When a crib's side is raised, its top rail latches into a socket at each end. This is one of them.

Datum: the centre of the rim's corner curve, at the rim's mid-height; the joint face is a plane through it. The rim is 20 x 35 mm with 6 mm corners, its middle line at 180 mm radius. The fixed rim's tube, wall 1.5 mm, begins 21° round from the face; its inner side holds a cloth groove, 8.6 mm across outside, that must stay free. One 4 mm rivet enters from below.

The rail brings a 9 mm bolt, 177.5 mm out and 10 mm below mid-height, which goes 5 mm past the face. Beside it an ear hangs down to 34 mm below mid-height, from 177.5 to 189.5 mm out; its back is 4 mm from the face, slanting to 2 mm over the inner 4 mm. Hold the ear so that the joint cannot spread or roll. The rail arrives at 26° to the face.

Up to 200 N rests on the bolt, or on the bare socket with the side down. We use 50,000 a year.

This piece is a bracket, a keeper and a stretch of rim in one, so it is moulded in glass-filled PA6.

The body continues the rim's section for 21°. A channel-shaped tenon, open on the inner side round the cloth groove, plugs about 25 mm into the tube. With 200 N on the bare end, 66 mm from the tenon's shoulder, the tenon sees about 11 MPa.

The bolt enters a 9.6 mm hole in a 4 mm end wall; 200 N on 9 x 4 mm is about 6 MPa. With the side down, this hole is open to a child's finger. A hole of 7 to 12 mm on a crib may be no deeper than 10 mm, and without a stop this one would lead almost 30 mm deep into the pocket. So a 2 mm rib stands right across the pocket, its front 8 mm behind the socket's end face, from the pocket's roof down to 16 mm below mid-height. It stops a finger at 8 mm and clears the bolt by 3 mm. Seen from below, it leaves a 4 mm gap in front, too narrow for a finger, and a pocket behind that is over 12 mm wide each way. Below the rim the body deepens by 22 mm into a cup, because the hook needs a wall to hang from at the ear's height. The hook is 3.5 mm thick. It reaches across the face and turns in behind the ear, and its slanted flank follows the 26° path, so the rail slides in freely but cannot pull away along the rim.

Pockets from below keep the walls even. Side cores form the bolt hole and the tenon's channel.

CAD program (FreeCAD, mm):

```python
"""Far socket."""

import FreeCAD as App
import Part
from FreeCAD import Vector
from math import cos, radians, sin, tan

WALL, DRAFT, FIT = 2.5, 1, 0.2
SLOPE = tan(radians(DRAFT))
RIVET_HOLE = 4.2
TUBE_WALL = 1.5
PLUG_WALL = 2.8
END_WALL = 4
GAP = 0.5
NOSE_D = 9
BITE = 5
PLAY = 0.3
RIM_R = 190
RIM = (20, 35, 6)
BEND_R = RIM_R - RIM[0] / 2
TENON_L = 25
RIM_RIVET = 15
JOINT, SOCKET, CUP_H = 26, 21, 22  # degrees round the corner of the rail end and the socket; depth of its cup
LATCH_X = 2.5 - BEND_R
LATCH_Z = -10
RIB_Y, RIB_Z, RIB_T = -GAP / 2 - 8, -16, 2  # stops a finger in the bolt hole, which may be no deeper than 10 mm
EAR_X, EAR_Z, EAR_TIP, HOOK_T = LATCH_X, -34, 2, 3.5

ORIGIN = Vector(0, 0, 0)
UP = Vector(0, 0, 1)


def polygon(points):
    return Part.makePolygon(points + points[:1])


def block(corners, x0, x1):
    """A polygon of (y, z) corners, extruded from x0 to x1."""
    face = Part.Face(polygon([Vector(x0, y, z) for y, z in corners]))
    return face.extrude(Vector(x1 - x0, 0, 0))


def drafted(w, h, r):
    """A rounded section for a mould that parts on its x axis."""
    x = w / 2 - h / 2 * SLOPE
    cx = x - r * tan(radians(45 - DRAFT / 2))
    cz = h / 2 - r
    angles = [radians(a) for a in (DRAFT, 45 + DRAFT / 2, 90)]
    arc = [(cx + r * cos(a), cz + r * sin(a)) for a in angles]
    edges = []
    for sz in (1, -1):
        for sx in (1, -1):
            side, middle, end = [Vector(sx * px, 0, sz * pz) for px, pz in arc]
            edges.append(Part.LineSegment(Vector(sx * w / 2, 0, 0), side).toShape())
            edges.append(Part.Arc(side, middle, end).toShape())
        edges.append(Part.LineSegment(Vector(-cx, 0, sz * h / 2), Vector(cx, 0, sz * h / 2)).toShape())
    return Part.Face(Part.Wire(Part.sortEdges(edges)[0]))


def shrunk(size, wall):
    return size[0] - 2 * wall, size[1] - 2 * wall, max(size[2] - wall, 1)


def tenon_section():
    """A channel that plugs into the rim round its groove."""
    wall = TUBE_WALL + FIT + PLUG_WALL
    x0, x1 = wall - RIM[0] / 2, wall + RIM[0] / 2
    wide = RIM[1] / 2 - wall + 0.25
    narrow = wide - RIM[0] * SLOPE
    channel = [(x0, -narrow), (x1, -wide), (x1, wide), (x0, narrow)]
    channel = Part.Face(polygon([Vector(x, 0, z) for x, z in channel]))
    return drafted(*shrunk(RIM, TUBE_WALL + FIT)).cut(channel).Faces[0]


TENON_ARC, RIVET_ARC = (60 * length / BEND_R for length in (TENON_L - 1, RIM_RIVET - 1))


def round_corner(section, start, arc):
    """Sweep a section, whose x points to the middle of the bend, round the corner."""
    swept = section.translated(Vector(-BEND_R, 0, 0)).revolve(ORIGIN, UP, arc)
    return swept.rotated(ORIGIN, UP, start)


def joint_pocket(y0, y1, bottom, shoulder):
    """A pocket from below, between two cross walls and short of the tenon's shoulder."""
    top = RIM[1] / 2 - 3.5
    height = top - bottom
    lean = height * tan(radians(0.55))
    x0, x1 = -BEND_R - 50, -BEND_R + 50
    outer = RIM_R - WALL + 0.1
    inner = RIM_R - RIM[0] + WALL - 0.1
    base = Vector(0, 0, bottom)
    ring = Part.makeCone(outer, outer - lean, height, base).cut(
        Part.makeCone(inner, inner + lean, height, base)
    )
    between = block([(y0, bottom), (y0 - lean, top), (y1 + lean, top), (y1, bottom)], x0, x1)
    beyond = block([(WALL, bottom), (WALL + lean, top), (-40, top), (-40, bottom)], x0, x1)
    return ring.common(between).cut(beyond.rotated(ORIGIN, UP, shoulder))


def hanging(corners, top):
    """The hook; it keeps the rail from rolling and the joint from spreading."""
    height = top - EAR_Z
    root = polygon([Vector(x, y, top) for x, y in corners])
    tip = root.makeOffset2D(-height * tan(radians(DRAFT / 2)), 2).Wires[0]
    tip = tip.translated(Vector(0, 0, -height))
    return Part.makeLoft([root, tip], True)


BEVEL = (END_WALL - EAR_TIP) / tan(radians(JOINT))  # the ear's back lies along the way that the rail closes
HOOK = [(EAR_X + PLAY + x, FIT + y) for x, y in ((0, -2), (HOOK_T, -2), (HOOK_T, EAR_TIP + 1), (1 - BEVEL, END_WALL + 2.2), (-BEVEL, END_WALL), (0, EAR_TIP))]


def make_socket():
    bottom = -RIM[1] / 2 - CUP_H
    side = block([(0, 0), (-58, 0), (-34, bottom), (0, bottom)], -2 * RIM_R, 0)
    corner = Vector(-RIM_R, -34, bottom)
    side = side.makeFillet(14, [e for e in side.Edges if e.CenterOfMass.isEqual(corner, 0.01)])
    cup = round_corner(drafted(RIM[0], -2 * bottom, 6), 0, SOCKET).common(side)

    # the end face is upright on the rim and drafted on the cup
    end = block(
        [
            (-GAP / 2, RIM[1]),
            (-GAP / 2, -RIM[1] / 2),
            (-GAP / 2 - 2 * CUP_H * SLOPE, -RIM[1] / 2 - 2 * CUP_H),
            (10, -RIM[1] / 2 - 2 * CUP_H),
            (10, RIM[1]),
        ],
        -2 * RIM_R,
        0,
    )
    socket = round_corner(drafted(*RIM), 0, SOCKET).fuse(cup).cut(end)

    for y0, y1 in ((-END_WALL, -30), (-32, -75)):
        socket = socket.cut(joint_pocket(y0, y1, bottom, SOCKET))

    # the rib behind the bolt hole thickens towards the pocket's roof
    roof = RIM[1] / 2 - 3
    lean = (roof - RIB_Z) * SLOPE / 2
    rib = block(
        [
            (RIB_Y, RIB_Z),
            (RIB_Y + lean, roof),
            (RIB_Y - RIB_T - lean, roof),
            (RIB_Y - RIB_T, RIB_Z),
        ],
        -BEND_R - (RIM[0] / 2 - 2),
        -BEND_R + (RIM[0] / 2 - 2),
    )
    socket = socket.fuse(rib)
    socket = socket.fuse(round_corner(tenon_section(), SOCKET, TENON_ARC))
    socket = socket.fuse(hanging(HOOK, -RIM[1] / 2 - PLAY))

    latch = Part.makeCylinder(
        NOSE_D / 2 + PLAY,
        BITE + 1,  # through the end wall, but short of the rib
        Vector(LATCH_X, 0, LATCH_Z),
        Vector(0, -1, 0),
    )
    rivet = Part.makeCylinder(RIVET_HOLE / 2, 12, Vector(-BEND_R, 0, -RIM[1] / 2 - 6))
    rivet = rivet.rotated(ORIGIN, UP, SOCKET + RIVET_ARC)
    return socket.cut(latch).cut(rivet).removeSplitter()


socket = make_socket()

result = socket.mirror(ORIGIN, Vector(0, 1, 0))
Part.show(result)
```
